Design the floor and sides of a hydraulic oil tank on a field machine. The tank must hold 80 litres with at least 5 % air above it.

Datum: the inside face of the front end plate, on the tank's centre line, at the underside of the floor.

- End plates close it at x = 0 and x = 440 mm.
- A flat lid closes it 365 mm above the datum.
- A drain boss with a 30 mm spigot enters the floor at x = 140, 195 mm to the right.
- A suction boss with a 41 mm spigot enters at x = 210, on the centre line.
- The bay is 616 mm wide.

It carries about 70 kg of oil over rough ground, and must stay tight. Fifty a year.

Length and height are given, so the volume sets the width. With 5 % air the tank needs 84.2 litres, and 84.2 / (4.40 × 3.62) gives 5.29 dm inside. I make it 540 mm outside in 3 mm sheet, or 534 inside: 85 litres, and 38 mm free on each side of the bay.

Floor and both sides are one laser-cut sheet with two folds, 4 mm inside radius. That leaves no seam where the floor meets the sides; ends, lid and bosses are welded on.

The oil's 3.1 kPa bends the floor at about 25 MPa if its edges are taken as fixed, which leaves room for jolts. S235 folds and welds easily.

The boss holes are 30.5 and 41.5 mm, half a millimetre over the spigots, so the bosses locate themselves for welding. Both are in the flat floor, clear of the folds.

The part in build123d (millimetres):

```python
"""Oil tank shell. It drains through its floor, and the pumps draw through it too.
z = 0 lies on the machine's deck, 410 below the floor's underside; x and y start at the brief's datum"""

from build123d import *

LEFT, RIGHT = SIDES = (-1, 1)
SLIP = 0.5  # play of a cut hole on the tube that is welded into it
TANK_T = 3
TANK_BEND = 4
HOSE_PORT = 22
SUCTION_PORT = 33
PORT_WALL = 4
SUCTION_X = 1640
OIL_TANK = dict(x=1430, length=440, width=540, floor=410, height=365, drain=(1570, 195),  # 80 litres
                bosses=(("Oil fitting", -240, 690), ("Drain fitting", -190, 600), ("Drain fitting", -70, 600), ("Oil switch", 130, 600), ("Sight glass", 220, 715)))


def outline(*corners):
    """A face through corners (x, y); a third number is a radius, or a chamfer if it is negative."""
    with BuildSketch() as sketch:
        Polygon(*[c[:2] for c in corners], align=None)
        for x, y, size in (c for c in corners if len(c) > 2):
            corner = sketch.vertices().sort_by_distance((x, y, 0))[0]
            fillet(corner, size) if size > 0 else chamfer(corner, -size)
    return sketch.sketch


def folded(points, t, r):
    """The section of sheet that is folded square: points run along one face, and the metal lies to their right."""
    ways = [(Vector(b) - Vector(a)).normalized() for a, b in zip(points, points[1:])]
    near, far = [], []
    for k, point in enumerate(points):
        before, after = ways[max(k - 1, 0)], ways[min(k, len(ways) - 1)]
        turn = before.cross(after).Z
        other = Vector(point) + (before + after).cross(Vector(0, 0, t)) / (1 + before.dot(after))
        near.append((*point, r + t * (turn < 0)) if turn else point)
        far.append((other.X, other.Y, r + t * (turn > 0)) if turn else (other.X, other.Y))
    return outline(*near, *far[::-1])


def circles(d, spots):
    with BuildSketch() as sketch:
        with Locations(*[tuple(spot) for spot in spots]):
            Circle(d / 2)
    return sketch.sketch


def boss_hole(d):
    return d + 2 * PORT_WALL + SLIP


tank = OIL_TANK
s = LEFT

half, floor, top, (x, v) = tank["width"] / 2, tank["floor"], tank["floor"] + tank["height"], tank["drain"]
with BuildPart() as shell:
    extrude(Plane.YZ * folded([(half, top), (half, floor), (-half, floor), (-half, top)], TANK_T, TANK_BEND), tank["length"], dir=(1, 0, 0))
    with BuildSketch(Plane.XY.offset(floor)):
        add(circles(boss_hole(HOSE_PORT), [(x - tank["x"], -s * v)]))
        if tank is OIL_TANK:
            add(circles(boss_hole(SUCTION_PORT), [(SUCTION_X - tank["x"], 0)]))
    extrude(amount=TANK_T, mode=Mode.SUBTRACT)

result = shell.part
```
